Installers press eight solid wires, 23 to 26 AWG, into this insulator with a 110 tool that strikes with 130 N and trims the ends. It stands on the rear of a circuit board, which is its datum, and holds eight flat metal forks at 3.81 mm pitch. Each fork is 3 mm wide up to 8.4 mm above the board, 0.4 mm thick and 11.8 mm high, with barbs 0.19 mm proud between 1.7 and 2.5 mm; its wire slot is parallel from 8.4 to 10.5 mm. The next block follows at 31 mm, a cover stands 3.1 mm from the centre line on one side, and the board ends 3 mm from it on the other. The wires come as twisted pairs. Indoor use to 60 °C, UL 94 V-0, 480,000 a year.

The material is PC V0, which is tough enough for the tool's blows. It is injection moulded, with pockets cored from below so that the walls stay even and the forks can be pushed in.

- The block is 30.9 x 5.8 mm, which leaves 0.1 mm to the next block and 0.2 mm to the cover.
- The wire slots end 9.4 mm above the board, so the copper stops in the parallel part of the fork's slot.
- The slots are 1 mm wide, but narrow to 0.65 mm at both faces, where ribs pinch the insulation and take the pull off the copper.
- Four teeth rise to 15.4 mm and the others to 14.2 mm. The high ones stand between the two wires of a pair and split it.
- The teeth are 3.8 mm thick on the 5.8 mm base. The 1 mm ledge on each side is where the tool trims the wire.
- The fork grooves are 3 mm wide at their inner end, so the barbs bite into their sides.

CAD program (FreeCAD, mm):

```python
"""IDC block."""

from math import radians, tan

import FreeCAD as App
import Part
from FreeCAD import Vector

DRAFT = 0.5
WAYS = 8
IDC_PITCH = 3.81
BLOCK_L, BLOCK_W, BLOCK_H, LOW_TOOTH = 30.9, 5.8, 15.4, 14.2
TOOTH_W = 3.8  # leaves a ledge on each side, on which the tool trims the wire
WIRE_SLOT, WIRE_FLOOR, FUNNEL_W, FUNNEL_Z = 1, 9.4, 3.2, 13
GRIP_SLOT, GRIP_T = 0.65, 0.6  # ribs on both sides of the fork, which pinch the insulation
CORE_L, CORE_W, CORE_H, GROOVE_T = 1.8, 3, 7, 0.55
FORK_W = 3
FORK_NECK_W = 2.5


def row(count, pitch):
    return [(i - (count - 1) / 2) * pitch for i in range(count)]


def drafted_block(length, width, height):
    x, y = length / 2, width / 2
    inset = height * tan(radians(DRAFT))
    wedge = Part.makeWedge(-x, 0, -y, -y + inset, -x + inset,
                           x, height, y, y - inset, x - inset)
    # a wedge narrows along Y, so stand it up
    return wedge.rotated(Vector(0, 0, 0), Vector(1, 0, 0), 90)


def rect(length, width, z):
    x, y = length / 2, width / 2
    return Part.makePolygon([Vector(-x, -y, z), Vector(x, -y, z), Vector(x, y, z),
                             Vector(-x, y, z), Vector(-x, -y, z)])


WAY_X = row(WAYS, IDC_PITCH)

block = drafted_block(BLOCK_L, BLOCK_W, WIRE_FLOOR).fuse(
    drafted_block(BLOCK_L, TOOTH_W, BLOCK_H)
)

for slot, reach in ((GRIP_SLOT / 2, TOOTH_W / 2), (WIRE_SLOT / 2, TOOTH_W / 2 - GRIP_T)):
    neck = slot + (FUNNEL_Z - WIRE_FLOOR) * tan(radians(DRAFT))
    profile = [(-slot, WIRE_FLOOR), (slot, WIRE_FLOOR), (neck, FUNNEL_Z), (FUNNEL_W / 2, BLOCK_H),
               (-FUNNEL_W / 2, BLOCK_H), (-neck, FUNNEL_Z), (-slot, WIRE_FLOOR)]
    outline = Part.makePolygon([Vector(x, -reach, z) for x, z in profile])
    funnel = Part.Face(outline).extrude(Vector(0, 2 * reach, 0))
    for x in WAY_X:
        block = block.cut(funnel.translated(Vector(x, 0, 0)))

# the high teeth split the pairs
for x in row(WAYS // 2 + 1, 2 * IDC_PITCH):
    block = block.cut(
        Part.makeBox(IDC_PITCH, TOOTH_W, BLOCK_H - LOW_TOOTH,
                     Vector(x - IDC_PITCH / 2, -TOOTH_W / 2, LOW_TOOTH))
    )

core = drafted_block(CORE_L, CORE_W, CORE_H)
fork_draft = 2 * CORE_H * tan(radians(DRAFT))
fork = Part.makeLoft(
    [rect(FORK_W + fork_draft, GROOVE_T + fork_draft, 0), rect(FORK_W, GROOVE_T, CORE_H)],
    True, True,
)
groove = Part.makeBox(FORK_W, GROOVE_T, WIRE_FLOOR - CORE_H,
                      Vector(-FORK_W / 2, -GROOVE_T / 2, CORE_H))
neck_draft = 2 * (BLOCK_H - WIRE_FLOOR) * tan(radians(DRAFT))
fork_neck = Part.makeLoft(
    [rect(FORK_NECK_W, GROOVE_T, WIRE_FLOOR),
     rect(FORK_NECK_W + neck_draft, GROOVE_T + neck_draft, BLOCK_H)],
    True, True,
)
for x in WAY_X:
    for pocket in (core, fork, groove, fork_neck):
        block = block.cut(pocket.translated(Vector(x, 0, 0)))

result = block.removeSplitter()
Part.show(result)
```
